A robot arm's elbow is a hollow aluminium casting, open at its outer corner so that fitters can reach the motors. Please design the part that closes this opening against coolant spray and swarf.

Take the casting's flat flange as z = 0. Its outer edge is a smooth oval, x ±82 mm and y from −90 to +92 mm; the exact curve comes with the casting's data. It has M4 threads at (−2, 82), (−68, −16) and (50, −56). A 1 mm rubber gasket lies on it and should end up 0.85 mm thick.

Behind the opening a loop of harness rises to about z = 46 at (10, −24), and an encoder to z = 20 near (−34, −5). If an air hose bursts inside, the pressure may reach 0.1 bar. The elbow is also what bumps into things first. We build 450 arms a year.

The harness loop sets the height. The cover is a dome 56 mm high with a 4.5 mm wall, so its roof inside lies at about 51 mm and clears the loop by some 5 mm. Its edge follows the flange's oval, 0.5 mm inside it.

It is sand-cast in A356 over a core. That gives the double curve and an even wall without a costly tool, which 450 a year wouldn't repay, and the metal stands knocks. The rim is then faced flat for the gasket and the cover is painted.

At 0.1 bar the oval of about 23,400 mm² is pushed off with 235 N, or 78 N per screw, so three M4 screws are ample. Each stands in a boss about 14 mm wide that runs out into the wall and has 2° of draft. An 8 mm counterbore puts the head's seat 7 mm above the flange, so that the head hardly stands out.

CAD program (FreeCAD, mm):

```python
"""Elbow cover."""

import math
import FreeCAD as App
import Part
from FreeCAD import Vector

GASKET_GAP = 0.85  # the gasket is squeezed by 15%
CLEARANCE = {2.5: 2.9, 3: 3.4, 4: 4.5, 5: 5.5, 6: 6.6, 8: 9, 12: 13.5}


def polar(radius, angles):
    return [(radius * math.cos(math.radians(a)), radius * math.sin(math.radians(a))) for a in angles]


def spread(count, start=None):
    """Even angles round a circle, half a step off zero unless a start is given."""
    return [(180 / count if start is None else start) + 360 * k / count for k in range(count)]


def rod(d, low, high, at=(0, 0)):
    """A round bar along Z."""
    return Part.makeCylinder(d / 2, high - low, Vector(at[0], at[1], low))


def spline(points, start, end):
    """A cubic edge through the points at parameters 0, 1, 2..., with the given derivatives at its ends."""
    last = len(points) - 1
    rates = [start] + [Vector() for _ in points[1:-1]] + [end]
    for _ in range(40):
        for i in range(1, last):
            rates[i] = ((points[i + 1] - points[i - 1]) * 3 - rates[i - 1] - rates[i + 1]) * 0.25
    poles = [points[0], points[0] + start * (1 / 3)]
    for i in range(1, last):
        poles.append(points[i] * 2 - points[i + 1] + (rates[i] * 2 + rates[i + 1]) * (1 / 3))
    poles += [points[-1] - end * (1 / 3), points[-1]]
    curve = Part.BSplineCurve()
    curve.buildFromPolesMultsKnots(poles, [4] + [1] * (last - 1) + [4], [float(k) for k in range(last + 1)], False, 3)
    return curve.toShape()


def section(place, half, wide, lean=0.03):
    """A closed curve across a link: half along the plane's x, wide along its y, where the mould draws."""
    edges, turns = [], [k * math.pi / 400 for k in range(201)]
    for i, j in ((1, 1), (-1, 1), (-1, -1), (1, -1)):
        fine = []
        for t in turns:
            r = math.sin(t)
            x = (half - lean * wide * r * (1 - r)) * math.cos(t) if t < turns[-1] else 0
            fine.append(Vector(i * x, j * wide * r, 0))
        run = [0]
        for a, b in zip(fine, fine[1:]):
            run.append(run[-1] + (b - a).Length)
        points = [fine[0]]
        for step in range(1, 6):
            s = run[-1] * step / 6
            k = sum(1 for length in run if length <= s) - 1
            points.append(fine[k] + (fine[k + 1] - fine[k]) * ((s - run[k]) / (run[k + 1] - run[k])))
        points.append(fine[-1])
        ways = [way.normalize() * (run[-1] / 6 * i * j) for way in (Vector(-i * lean, j, 0), Vector(-i, 0, 0))]
        edges.append(spline(points[::i * j], *ways[::i * j]))
    wire = Part.Wire(edges)
    wire.Placement = place
    return wire


def even(rows, count):
    """Rows at even steps, on curves that pass through the given ones and never overshoot them."""
    steps = [math.hypot(b[0] - a[0], max(abs(v - u) for u, v in zip(a[1:4], b[1:4]))) for a, b in zip(rows, rows[1:])]
    rates = [[(v - u) / h for u, v in zip(a, b)] for a, b, h in zip(rows, rows[1:], steps)]
    slopes = [rates[0], *([2 * p * q / (p + q) if p * q > 0 else 0 for p, q in zip(a, b)] for a, b in zip(rates, rates[1:])), rates[-1]]
    out = []
    for i in range(count):
        s, k = i * sum(steps) / (count - 1), 0
        while k < len(steps) - 1 and s > steps[k]:
            s, k = s - steps[k], k + 1
        t, h = s / steps[k], steps[k]
        out.append([(1 + 2 * t) * (1 - t) ** 2 * a + t * (1 - t) ** 2 * h * p + t * t * (3 - 2 * t) * b + t * t * (t - 1) * h * q
                    for a, b, p, q in zip(rows[k], rows[k + 1], slopes[k], slopes[k + 1])])
    return out


def loft(wires):
    """A smooth solid through the wires."""
    return Part.makeLoft(wires, True, False, False, 8)


def knee(rows):
    """A link that turns a corner, through rows of (inner y, z, outer y, z, half width in x)."""
    wires = []
    for row in rows:
        inner, outer = Vector(0, row[0], row[1]), Vector(0, row[2], row[3])
        across = inner - outer
        turn = App.Rotation(across, Vector(1, 0, 0), across.cross(Vector(1, 0, 0)), "ZXY")
        wires.append(section(App.Placement((inner + outer) * 0.5, turn), across.Length / 2, row[4]))
    return loft(wires)


def rim_of(skin, plane, count=24):
    """Points round the line in which a plane meets a skin, in the plane's coordinates."""
    points = []
    for x, y in polar(1, spread(count, 0)):
        ray = Part.makeLine(plane.Base, plane.multVec(Vector(200 * x, 200 * y, 0)))
        reach = max((v.Point - plane.Base).Length for v in skin.common(ray).Vertexes)
        points.append((x * reach, y * reach))
    return points


def inset(points, by):
    """A smooth anticlockwise outline, drawn in by an even amount."""
    ways = [Vector(a[1] - b[1], b[0] - a[0], 0).normalize() for a, b in zip(points[-1:] + points, points[1:] + points[:1])]
    return [(x + way.x * by, y + way.y * by) for (x, y), way in zip(points, ways)]


def loop(points, z):
    curve = Part.BSplineCurve()
    curve.interpolate(Points=[Vector(x, y, z) for x, y in points], PeriodicFlag=True,
                      Parameters=[float(k) for k in range(len(points) + 1)])
    return Part.Wire([curve.toShape()])


def dome(rim, rows, wall=0):
    """A cover over a rim, through contours of (height, half width, low end, high end); with wall, the room under it."""
    wide, low, high = max(x for x, _ in rim), min(y for _, y in rim), max(y for _, y in rim)
    rows = even([(0, wide, low, high), *rows], 14)
    rows = [[2 * a - b for a, b in zip(*rows[:2])], *rows]
    wires = []
    for k, (z, w, a, b) in enumerate(rows):
        before, after = rows[max(k - 1, 0)], rows[min(k + 1, len(rows) - 1)]
        slope = math.atan2(before[1] - after[1], after[0] - before[0])
        step, drop = wall * math.cos(slope), wall * math.sin(slope)
        points = [(x * (w - step) / wide, a + step + (y - low) * (b - a - 2 * step) / (high - low)) for x, y in rim]
        wires.append(loop(points, z - drop))
    return loft(wires)


COVER_WALL = 4.5
ELBOW_ROWS = ((56, 182, -56, 192, 56), (57, 160, -57, 160, 57), (58, 140, -58, 128, 58), (59, 120, -61, 96, 60),
              (61, 102, -68, 64, 65), (63, 89, -75, 32, 73), (67, 81, -77, 0, 81), (72, 76, -69, -32, 85),
              (77, 73, -50, -57, 86), (82, 71, -22, -73, 85), (88, 69, 10, -79, 81), (94, 68, 43, -76, 75),
              (99, 67, 75, -69, 69), (105, 66, 105, -66, 66), (113, 66, 134, -65, 65))
ELBOW_LID_TILT = 35
ELBOW_LID = (App.Placement(Vector(), App.Rotation(Vector(1, 0, 0), 90 + ELBOW_LID_TILT))
             * App.Placement(Vector(0, 6, 12), App.Rotation()))
ELBOW_DOME = ((13, 77, -88, 84), (27, 69, -80, 67), (40, 55, -66, 46), (50, 36, -48, 23), (56, 13, -26, 0))

LID_BOSS = 13
LID_SEAT = 7  # the screw's head over the flange
LID_SCREW = (4, 14)
ELBOW_LID_SCREWS = [(-2, 82), (-68, -16), (50, -56)]


def cover_holes(spots, height, seat=LID_SEAT):
    holes = []
    for spot in spots:
        holes.append(rod(8, seat, height, spot))
        holes.append(rod(CLEARANCE[LID_SCREW[0]], 0, seat, spot))
    return holes


def slot(length, r, z):
    """A slot outline from the origin along X, between the centres of its ends."""
    return Part.Wire([
        Part.LineSegment(Vector(0, -r, z), Vector(length, -r, z)).toShape(),
        Part.Arc(Vector(length, -r, z), Vector(length + r, 0, z), Vector(length, r, z)).toShape(),
        Part.LineSegment(Vector(length, r, z), Vector(0, r, z)).toShape(),
        Part.Arc(Vector(0, r, z), Vector(-r, 0, z), Vector(0, -r, z)).toShape(),
    ])


def boss(spot):
    """A drafted screw boss that runs out into a cover's wall."""
    angle = math.degrees(math.atan2(spot[1], spot[0]))
    foot = slot(2 * LID_BOSS, LID_BOSS / 2, -12)
    top = slot(2 * LID_BOSS, LID_BOSS / 2 + 80 * math.tan(math.radians(2)), -12 + 80)
    body = Part.makeLoft([foot, top], True, True)
    body.Placement = App.Placement(Vector(spot[0], spot[1], 0), App.Rotation(Vector(0, 0, 1), angle))
    return body


def dome_cover(rim, rows, spots):
    """The outside of a domed cover, and the room under it."""
    room = dome(rim, rows, COVER_WALL)
    for spot in spots:
        room = room.cut(boss(spot))
    return dome(rim, rows), room


def cast_cover(outside, room, holes):
    cover = outside.cut(rod(1200, -100, GASKET_GAP))
    cover = cover.cut(room)
    for hole in holes:
        cover = cover.cut(hole)
    return cover


def make_elbow_cover():
    rim = inset(rim_of(knee(ELBOW_ROWS), ELBOW_LID), 0.5)
    outside, room = dome_cover(rim, ELBOW_DOME, ELBOW_LID_SCREWS)
    return cast_cover(outside, room, cover_holes(ELBOW_LID_SCREWS, 40))


result = make_elbow_cover()
Part.show(result)
```
